- Load: 4 kg of bottles or dishes, or a rack of 230 x 300 mm.
- The shelf slides out of a drying cabinet by hand, and must stay level when drawn out 130 mm. Water vapour passes through it to the gel below, and users look down through it.
- Datum: centreline, and the rear stops.
- Two runners support it from 126.3 to 133 mm either side, from 1 to 316 mm ahead of the stops. Fences 266 mm apart guide its edges.
- The stops reach from the runners' surface to 3 mm above it.
- The front opening is 269 mm wide. The shut door's window is 345 mm ahead of the stops.
- Levels are 100 mm apart, and 75 mm of that is for ware.
- Washed in water and mild detergent; 5 to 40 °C.
- 9,000 a year.

The shelf must be clear, stiff and pierced, and 9,000 a year justify a mould, so it is injection-moulded PC.

- At 264 x 335 mm it has 1 mm of play in the fences and stays 10 mm behind the window. Its middle is 148 mm behind the runners' front ends, so an even load stays level that far out.
- The plate is 4 mm thick, so the stops, 3 mm high, catch its edge.
- Ribs 2.4 mm thick and 6 mm deep stiffen it: four lengthwise, three across. Between the runners it sags 5 x 40 x 260³ / (384 x 2300 x 2900) = 1.4 mm. The outer ribs end 2 mm inside the runners, so they never rub.
- Thirty holes of 8 mm let vapour through. They are small enough for dishes to stand level, slightly conical to leave the mould, and set between the ribs.

CAD program (build123d, mm):

```python
"""Shelf. Underside at z = 0, +y to the rear; y = 0 is the shelf's middle, 167.5 mm ahead of the rear stops."""

from build123d import *

DRAFT = 0.5
SHELF_W, SHELF_D, SHELF_T, SHELF_R = 264, 335, 4, 2
SHELF_RIB, SHELF_RIB_H, SHELF_RIB_XS, SHELF_RIB_INSET = 2.4, 6, (55, 123), 10
VENT_D, VENT_PITCH, VENT_COUNT, VENT_SHIFT = 8, (46, 50), (5, 6), 12
LOW = (Align.CENTER, Align.CENTER, Align.MIN)

span_x, span_y = 2 * SHELF_RIB_XS[1], SHELF_D - 2 * SHELF_RIB_INSET
with BuildPart() as shelf:
    with BuildSketch():
        RectangleRounded(SHELF_W, SHELF_D, SHELF_R)
    extrude(amount=SHELF_T, taper=DRAFT)
    with BuildSketch(), Locations([(s * x, 0) for x in SHELF_RIB_XS for s in (-1, 1)]):
        Rectangle(SHELF_RIB, span_y + SHELF_RIB)
    extrude(amount=-SHELF_RIB_H, taper=DRAFT)
    with BuildSketch(), Locations((0, -span_y / 2), (0, VENT_SHIFT), (0, span_y / 2)):
        Rectangle(span_x, SHELF_RIB)
    extrude(amount=-SHELF_RIB_H, taper=DRAFT)
    with Locations((0, VENT_SHIFT)), GridLocations(*VENT_PITCH, *VENT_COUNT):
        Cone(VENT_D / 2, VENT_D / 2 + 0.1, SHELF_T, align=LOW, mode=Mode.SUBTRACT)

result = shelf.part
```
